Two of these plates, side by side, make the crank that turns a short piston stroke into a long gate travel.

Take the fixed pivot as the origin. One pin is 64.5 mm away and drives the gate's carriage. The other is 13.5 mm away, at 34.3° to the first, and is pushed by the piston's link. All three pins are 4.95 mm in diameter and may turn in the plates. The links between the plates are 3 mm thick.

The crank swings 75° in a vacuum housing. The housing's side wall is 6 mm from the pivot. If the carriage jams, the piston's link pushes with 1,660 N square to the short arm, and the far pin holds against it with about 350 N. The pair shares this load.

There is no oil, and the bake is at 200 °C. We need 800 plates a year.

A flat lever with three holes is laser work: 2.5 mm 304 sheet, with the holes cut small and reamed to 5.0 mm so that their size and roundness don't depend on the laser. Tumbling and electropolishing clean the edges, and a sputtered dry film serves the pins.

The pivot eye has a radius of 5 mm, which clears the wall by 1 mm. The other two eyes have 4.5 mm.

Bending decides the long arm. At 16 mm from the pivot the moment is 350 N x 48.5 mm = 17 Nm. A straight taper between the eyes would be 9.8 mm deep there and reach about 215 MPa in the pair, over the proof stress of 205. So the arm swells to a radius of 7.5 mm at that point. It is then 15 mm deep, and the stress falls to about 90 MPa. From there it tapers to the far eye, where the moment vanishes.

CAD program (FreeCAD, mm):

```python
"""Crank plate."""

from math import acos, asin, cos, degrees, radians, sin, sqrt

import FreeCAD as App
import Part
from FreeCAD import Vector

STROKE = 16.4
CRANK_L = 64.5
CRANK_ARM = 13.5
CRANK_T = 2.5
LINK_L = 37.5
OVER_CENTRE = 5
EYE_R = 4.5
PIVOT_R = 5
BELLY_AT = 16
BELLY_R = 7.5
PIVOT_Z = 35
PIN_D = 5
SPAN = sqrt(CRANK_L**2 + LINK_L**2 + 2 * CRANK_L * LINK_L * cos(radians(OVER_CENTRE)))
CRANK_ANGLE = 180 + degrees(asin(PIVOT_Z / SPAN) - asin(LINK_L * sin(radians(OVER_CENTRE)) / SPAN))
SWING = 2 * degrees(asin(STROKE / 2 / CRANK_ARM))
ARM_ANGLE = 270 - SWING / 2 - CRANK_ANGLE  # from the long arm to the short one
ARM_END = Vector(CRANK_ARM * cos(radians(ARM_ANGLE)), CRANK_ARM * sin(radians(ARM_ANGLE)), 0)


def web(a, ra, b, rb):
    """Two eyes and the metal between their tangents."""
    way, lean = (b - a).normalize(), degrees(acos((ra - rb) / (b - a).Length))
    left = App.Rotation(Vector(0, 0, 1), lean).multVec(way)
    right = App.Rotation(Vector(0, 0, 1), -lean).multVec(way)
    outline = Part.Wire([
        Part.Arc(a + left * ra, a - way * ra, a + right * ra).toShape(),
        Part.LineSegment(a + right * ra, b + right * rb).toShape(),
        Part.Arc(b + right * rb, b + way * rb, b + left * rb).toShape(),
        Part.LineSegment(b + left * rb, a + left * ra).toShape(),
    ])
    return Part.Face(outline).extrude(Vector(0, 0, CRANK_T))


pivot = Vector(0, 0, 0)
belly = Vector(BELLY_AT, 0, 0)
crank_end = Vector(CRANK_L, 0, 0)

plate = web(pivot, PIVOT_R, belly, BELLY_R).multiFuse([
    web(belly, BELLY_R, crank_end, EYE_R),
    web(pivot, PIVOT_R, ARM_END, EYE_R),
]).removeSplitter()
for centre in (pivot, ARM_END, crank_end):
    plate = plate.cut(Part.makeCylinder(PIN_D / 2, CRANK_T + 2, centre - Vector(0, 0, 1)))

result = plate
Part.show(result)
```
